- Rear member of the frame inside a robot's lid; takes both hinges.
- Datum: the hinge pin, at mid-width; f forward, y right.
- Hinges: M4 screws from below at f 21, y ±190 and ±210.
- Welded to its front face, at f 36: a 20 mm wide spine at y 0, a 15 mm wide side tube ending at y −241.5, and an upright lug of the same width ending at y +241.5. Spine and side tube are 20 mm high, the lug 29; their undersides and the rail's are level, 8 mm above the pin.
- Behind: the lid's skin, whose inner face is 5 mm behind the pin at the bottom and curves forward to 2 mm ahead of it 20 mm higher.
- Load: a 100 N push on the open lid's far edge, 629 mm from the pin. Only the left side has a stop, so up to 63 N m twists the rail between spine and left end.
- Damp. One per robot, 30 a year.

Twist decides the section, because the lid is pushed in the middle and stopped at one side. A closed tube resists that far better than an angle or channel of the same weight.

The rail is a 6061-T6 tube, 30 × 20 × 1.5 mm. Its walls enclose 28.5 × 18.5 = 527 mm², so 63 N m gives a shear stress of 63,000 / (2 × 527 × 1.5) = 40 MPa. That assumes the rail takes all of it; the rest of the lid's frame will take a share.

- The 20 mm height matches the spine and side tube welded to it.
- The 30 mm width runs from f 6 to f 36. It puts the hinge screws on the tube's centreline and stops short of the curved skin.
- It is sawn to 483 mm, flush with the outer faces of the side members.
- The walls are too thin to tap for M4, so four 6 mm holes in the lower wall take blind rivet nuts.

CAD program (CadQuery, mm):

```python
"""Lid rail, drawn upside down: the drilled wall at +z is the lower one in the lid.

x points right. The origin is the middle of the tube, at f 21, y 0 and 18 mm above the hinge pin.
"""

import cadquery as cq

TUBE = 20
TUBE_WALL = 1.5
RIVET_NUT = {4: (6, 9, 1, 11, 4.5), 5: (7, 10, 1, 13, 5.5)}  # hole, head, its height, length, thread
HINGE_Y = 200
HINGE_MOVING_YS = [side * HINGE_Y + y for side in (-1, 1) for y in (-10, 10)]
LID_TUBE_W = 15
LID_SIDE_Y = 234
LID_FRAME_HALF = LID_SIDE_Y + LID_TUBE_W / 2
LID_RAIL_L = 2 * LID_FRAME_HALF
LID_RAIL_W = 30
length = LID_RAIL_L
d = RIVET_NUT[4][0]
spots = HINGE_MOVING_YS
width = LID_RAIL_W
wall = TUBE_WALL
height = TUBE

tube = (
    cq.Workplane("YZ")
    .rect(width, height)
    .rect(width - 2 * wall, height - 2 * wall)
    .extrude(length / 2, both=True)
    .faces(">Z")
    .workplane()
    .pushPoints([(x, 0) for x in spots])
    .hole(d, height / 2)
)

result = tube
```
